Body of a hand plane that grooves one 15.9 mm board and, turned end for end, tongues the next. Millimetres from heel (x), lowest point (y) and tonguing side (z).

1. Board show faces: z 30.5 grooving, z 17 tonguing. Edges cut at y 10.3: groove 9.7 deep; tongue 6.6 tall, 5.2 wide, centred z 9.1.
2. Iron backs lie at 55° through y 10.5. Grooving: x 145.5, leaning heelward, tang 7.6 wide, centred z 38.45. Tonguing: x 93, leaning toeward, tang 7.5 wide, blade z 0–19.5.
3. Wedges, 7.6 wide, bear at 65.5°, starting 10 and 8 ahead.
4. Skates, 3 thick: backs z 36.95, tops y 35.5; 5.5 × 25 screws at y 26.5, x 13, 66.5, 120, 184, 229.
5. Shavings leave sideways.
6. 120 N per cut, 200 N hand load; unheated workshops.
7. 400 yearly.

Beech, with the grain lengthwise, is sawn, routed from the sides and sole, and oiled outside. Both mortises are 8 mm wide, bored and then broached, so the steel tangs have 0.4 and 0.5 mm of play to allow for the wood's movement. They cross in side view, but 15 mm of wood separates them.

The fence fills the space between the two show faces. The tonguing mouth is cut 2.5 mm into it, to take the blade's inner edge. A face at y = 20 stops the groove. The roof of a 5.8 mm channel, at y = 16.9, stops the tongue.

The skates' top edges bear on a ledge, which keeps most of the hand load off the screws. Each screw hole is a full 5.5 mm for its first 6.45 mm, because a thread would split the thin lip over the depth stop.

A rounded recess lets the grooving shavings out, and a slanted side opening the tonguing ones. The grip's top corners have a 12 mm radius and its edges 5 mm.

The part in OpenSCAD (millimetres):

```openscad
// Stock.

$fn = 96;
eps = 0.01;

OFFSET = 5.3;  // from the fence to the groove, and to the tongue
GROOVE_W = 5.3;
GROOVE_DEPTH = 9.5;
TONGUE_W = 5.2;
TONGUE_H = 6.4;
LENGTH = 242;
HEIGHT = 90;
WIDTH = 48;
FENCE_Z = 17;
SOLE_Y = 10.5;
FENCE_T = 13.5;
LEDGE_Y = 35.5;
OVOLO_R = 8;
STEP_Y = 45;
STEP = 1.5;
CORNER_R = 12;
EDGE_R = 5;
GOUGE_Y = 58.5;
GOUGE_R = 3;
GOUGE_L = 8;
GOUGE_SLOPE = 25;
GRIP_Z = 6;
SHOULDER_Y = 60;  // shoulder of the tonguing side, on which the plane lies steady
SHOULDER_CHAMFER = 1;
FAR_GOUGE_Y = SHOULDER_Y + GOUGE_R + 0.5;
CHANNEL_W = TONGUE_W + 0.6;
BED = 55;
BREAST = 65.5;
MORTISE_W = 8;
GROOVE_BED_X = 145.5;  // at the sole
GROOVE_MOUTH = 10;
TONGUE_BED_X = 93;
TONGUE_MOUTH = 8;
LET_IN = 2.5;  // the tonguing iron is let into the fence, so that it leaves no step on the board
ESCAPE_Y = 64;
ESCAPE_R = 3.5;
CURL_X = 166;  // the shaving curls here
CURL_Y = 31;
CURL_TOP_R = 10.5;
CURL_LOW_R = 7;
PILOT_D = 4;
PILOT_DEPTH = 24;
SKATE_T = 3;
SCREW_D = 5.5;
SCREW_Y = 26.5;
SCREW_X = 13;
SCREW_PITCH = 53.5;
REAR_SCREWS = [for (i = [0:2]) SCREW_X + SCREW_PITCH * i];
FRONT_SCREWS = [184, LENGTH - SCREW_X];
STOP_Y = SOLE_Y + GROOVE_DEPTH;
FACE_Z = FENCE_Z + FENCE_T;
GROOVE_Z = FACE_Z + OFFSET + GROOVE_W / 2;
SEAT_Z = GROOVE_Z - SKATE_T / 2;
CHANNEL_Z = FENCE_Z - OFFSET - TONGUE_W / 2;
// closed sides of the mortises
GROOVE_SIDE_Z = GROOVE_Z - MORTISE_W / 2;
TONGUE_SIDE_Z = FENCE_Z + LET_IN;

// Bed and breast of one side; lean is -1 where the iron leans to the heel, 1 to the toe.
// A throat is [x, mouth, side_z, lean].
GROOVE = [GROOVE_BED_X, GROOVE_MOUTH, GROOVE_SIDE_Z, -1];
TONGUE = [TONGUE_BED_X, TONGUE_MOUTH, TONGUE_SIDE_Z, 1];

function bed(throat, y) =
    [throat[0] + throat[3] * (y - SOLE_Y) / tan(BED), y];

function breast(throat, y) =
    [throat[0] + throat[3] * ((y - SOLE_Y) / tan(BREAST) - throat[1]), y];

// Points of an arc, from angle a to angle b
function arc(centre, r, a, b) =
    let (n = ceil($fn * abs(b - a) / 360))
    [for (i = [0:n]) let (t = a + (b - a) * i / n) centre + r * [cos(t), sin(t)]];

// The rounded cut-out ahead of the grooving iron, in the wood behind the front skate.
module curl_cut() {
    waist_y = CURL_Y - CURL_TOP_R;
    low = [GROOVE_BED_X, waist_y - CURL_LOW_R];
    top = [GROOVE_BED_X - GROOVE_MOUTH, CURL_Y];
    translate([0, 0, GROOVE_SIDE_Z])
        linear_extrude(MORTISE_W)
            polygon(concat(
                [top, low],
                arc([CURL_X - CURL_LOW_R, waist_y], CURL_LOW_R, -90, 0),
                arc([CURL_X - CURL_TOP_R, waist_y], CURL_TOP_R, 0, 90)
            ));
}

// The tonguing side's slanted opening, which runs on through the fence.
module escapement_cut() {
    foot = bed(TONGUE, -TONGUE_MOUTH);
    round_y = ESCAPE_Y - ESCAPE_R;
    translate([0, 0, -eps])
        linear_extrude(TONGUE_SIDE_Z + eps)
            polygon(concat(
                [foot],
                arc(bed(TONGUE, round_y) - [ESCAPE_R / sin(BED), 0], ESCAPE_R, BED - 90, 90),
                arc(breast(TONGUE, round_y) + [ESCAPE_R / sin(BREAST), 0], ESCAPE_R, 90, BREAST + 90),
                [breast(TONGUE, SOLE_Y), foot - [TONGUE_MOUTH, 0]]
            ));
}

// Sloping from the end of the stock out through the side.
module gouge(x, inward, y, z, outward) {
    translate([x + inward * GOUGE_L, y, z + outward * GOUGE_R / cos(GOUGE_SLOPE)])
        rotate([0, inward * (90 - outward * GOUGE_SLOPE), 0])
            cylinder(r = GOUGE_R, h = 4 * GOUGE_L, center = true);
}

// Grip, with rounded corners and edges
module grip() {
    hull()
        for (z = [GRIP_Z + EDGE_R, WIDTH - EDGE_R]) {
            for (x = [CORNER_R, LENGTH - CORNER_R])
                translate([x, HEIGHT - CORNER_R, z])
                    rotate_extrude()
                        translate([CORNER_R - EDGE_R, 0])
                            circle(r = EDGE_R);
            for (x = [EDGE_R, LENGTH - EDGE_R])
                translate([x, GOUGE_Y - eps, z])
                    rotate([-90, 0, 0])
                        cylinder(r = EDGE_R, h = eps);
        }
}

// Body: step and ovolo, skate seat, depth stop, fence, tonguing sole and shoulder
module body() {
    rotate([90, 0, 90])
        linear_extrude(LENGTH)
            difference() {
                polygon(concat(
                    [[LEDGE_Y, SEAT_Z], [STOP_Y, SEAT_Z], [STOP_Y, FACE_Z], [0, FACE_Z], [0, FENCE_Z], [SOLE_Y, FENCE_Z],
                     [SOLE_Y, 0], [SHOULDER_Y - SHOULDER_CHAMFER, 0], [SHOULDER_Y, SHOULDER_CHAMFER], [SHOULDER_Y, GRIP_Z],
                     [FAR_GOUGE_Y, GRIP_Z], [FAR_GOUGE_Y, FACE_Z], [GOUGE_Y, FACE_Z], [GOUGE_Y, WIDTH],
                     [STEP_Y, WIDTH], [STEP_Y, WIDTH - STEP]],
                    arc([LEDGE_Y + OVOLO_R, WIDTH - STEP - OVOLO_R], OVOLO_R, 90, 180)
                ));
                // channel for the tongue
                translate([SOLE_Y, CHANNEL_Z])
                    square([2 * TONGUE_H, CHANNEL_W], center = true);
            }
}

module mortise(throat) {
    translate([0, 0, throat[2] - (throat[3] > 0 ? MORTISE_W : 0)])
        linear_extrude(MORTISE_W)
            polygon([bed(throat, SOLE_Y - eps), bed(throat, HEIGHT + eps),
                     breast(throat, HEIGHT + eps), breast(throat, SOLE_Y - eps)]);
}

module screw_hole() {
    translate([0, 0, -PILOT_DEPTH])
        cylinder(d = PILOT_D, h = PILOT_DEPTH);
    translate([0, 0, FACE_Z - SEAT_Z])
        cylinder(d = SCREW_D, h = SEAT_Z - FACE_Z + eps);
}

difference() {
    union() {
        grip();
        body();
    }

    // Gouge cuts that stop the rounded edges
    for (end = [[0, 1], [LENGTH, -1]])
        for (side = [[FAR_GOUGE_Y, GRIP_Z, -1], [GOUGE_Y, WIDTH, 1]])
            gouge(end[0], end[1], side[0], side[1], side[2]);

    // The two mortises, which cross in side view without meeting
    for (throat = [GROOVE, TONGUE])
        mortise(throat);

    // Ways out for the shavings
    curl_cut();
    escapement_cut();

    // Full size through the thin lip over the depth stop, which a thread would split
    for (x = concat(REAR_SCREWS, FRONT_SCREWS))
        translate([x, SCREW_Y, SEAT_Z])
            screw_hole();
}
```
